This is the barrel of the ROV's recorder housing. Inside are a round board of 42 mm and its wiring; outside is water at up to 1.0 MPa. It has to be cheap, and clients open it often.

Everything is measured from the aft end, which is flush with the aft cap's face.

- Aft cap: a plug 32 long for a 58 mm bore, with O-rings at 23.5 and 28.5. Nothing but the barrel stops it from being pushed in.
- Hydrophone: its 10 mm collar passes the barrel's wall at 14, pointing inboard and 50° below level, and seals on the aft cap itself.
- Forward cap: a plug 16 long for the same bore, O-rings at 169.5 and 174.5, with a flange that stops at 182.

The saddle at its aft end fits a 63 mm outside. 100 a year.

A 63 mm outside is a standard size of PVC pressure pipe, so the barrel is sawn pipe, 63 × 3.8, faced to 182 and bored at both ends. It costs little and can't corrode. Taken as endlessly long, it buckles at about 1.8 MPa, and this one is short.

Both seats are bored to 58. The aft one is 32 deep and ends in a step down to 55.4. Water pushes the cap against it with 1.0 × π/4 × 58² = 2.6 kN, on some 150 mm² of face: 17 MPa, which PVC bears. The forward seat is 16.5 deep, half a millimetre more than its plug, so that cap stops on its flange.

The hydrophone's 10.4 mm hole lies outside the seals and needs none of its own. But the aft cap's O-rings must slide past it, and its edge would cut them. So the bore is opened to 59 from 8.5 to 19.5, with sloped ends. Both mouths have 20° lead-ins for the same reason.

The model, in build123d:

```python
"""Starboard tube."""

from math import cos, radians, sin
from build123d import *

MID_Y = 164
SPACER_L = 16
SIDE_D = 63
SIDE_SEAT = 58
SIDE_BORE = 55.4  # EN 1452 pipe 63 x 3.8
SADDLE_T = 8
GUIDE_L = 10
GRIP_T = 5
YOKE_Y = MID_Y - (GUIDE_L - SADDLE_T) / 2
SIDE_AFT = -SPACER_L - SADDLE_T
SIDE_FORE = YOKE_Y - GRIP_T
CAP_L = 16
FORWARD_SEAT = CAP_L + 0.5
SENSOR_CAP_L = 32
HYDRO_Y = -10
HYDRO_ANGLE = 230
HYDRO_HOLE = 10.4
RELIEF = [HYDRO_Y - SIDE_AFT + s * 5.5 for s in (-1, 1)]  # here the bore stands back, so that the cap's seals pass the cross hole uncut
DOWN = (Align.CENTER, Align.CENTER, Align.MAX)


def polar(r, angle):
    return r * cos(radians(angle)), r * sin(radians(angle))


def facing(at, z_dir, x_dir=None):
    return Plane(at, x_dir=x_dir, z_dir=z_dir).location


def radial(r, angle, z=0):
    """A place at radius r about z that looks outward."""
    return facing((*polar(r, angle), z), (*polar(1, angle), 0), (0, 0, 1))


def half_section(*points, rounds=()):
    """The (radius, z) outline of a turned piece; rounds: (corner, radius)."""
    with BuildSketch() as outline:
        Polygon(*points, align=None)
        for corner, radius in rounds:
            fillet(outline.vertices().sort_by_distance(corner)[0], radius)
    return Plane.XZ * outline.sketch


def drilled(d, depth):
    Cylinder(d / 2, depth, align=DOWN, mode=Mode.SUBTRACT)


def bore_mouth(bore, z, way):
    """Two corners: the mouth of a sealing bore at z with its 20 degree lead-in."""
    return [(bore / 2 + 0.5, z), (bore / 2, z + way * 1.4)][::-way]


def side_tube(aft_seat):
    """From its aft end along z; the stern cap stops on the floor of its seat, the forward cap on its flange."""
    length, seat, bore = SIDE_FORE - SIDE_AFT, SIDE_SEAT / 2, SIDE_BORE / 2
    return half_section((SIDE_D / 2, 0), (SIDE_D / 2, length), *bore_mouth(SIDE_SEAT, length, -1), (seat, length - FORWARD_SEAT), (bore, length - FORWARD_SEAT), (bore, aft_seat), (seat, aft_seat), *bore_mouth(SIDE_SEAT, 0, 1))


with BuildPart() as tube:
    revolve(side_tube(SENSOR_CAP_L))
    with Locations(radial(SIDE_D / 2, 180 - HYDRO_ANGLE, HYDRO_Y - SIDE_AFT)):
        drilled(HYDRO_HOLE, SIDE_D / 4)
    revolve(half_section(*bore_mouth(SIDE_SEAT, RELIEF[1], 1), *bore_mouth(SIDE_SEAT, RELIEF[0], -1)), mode=Mode.SUBTRACT)

result = tube.part
```
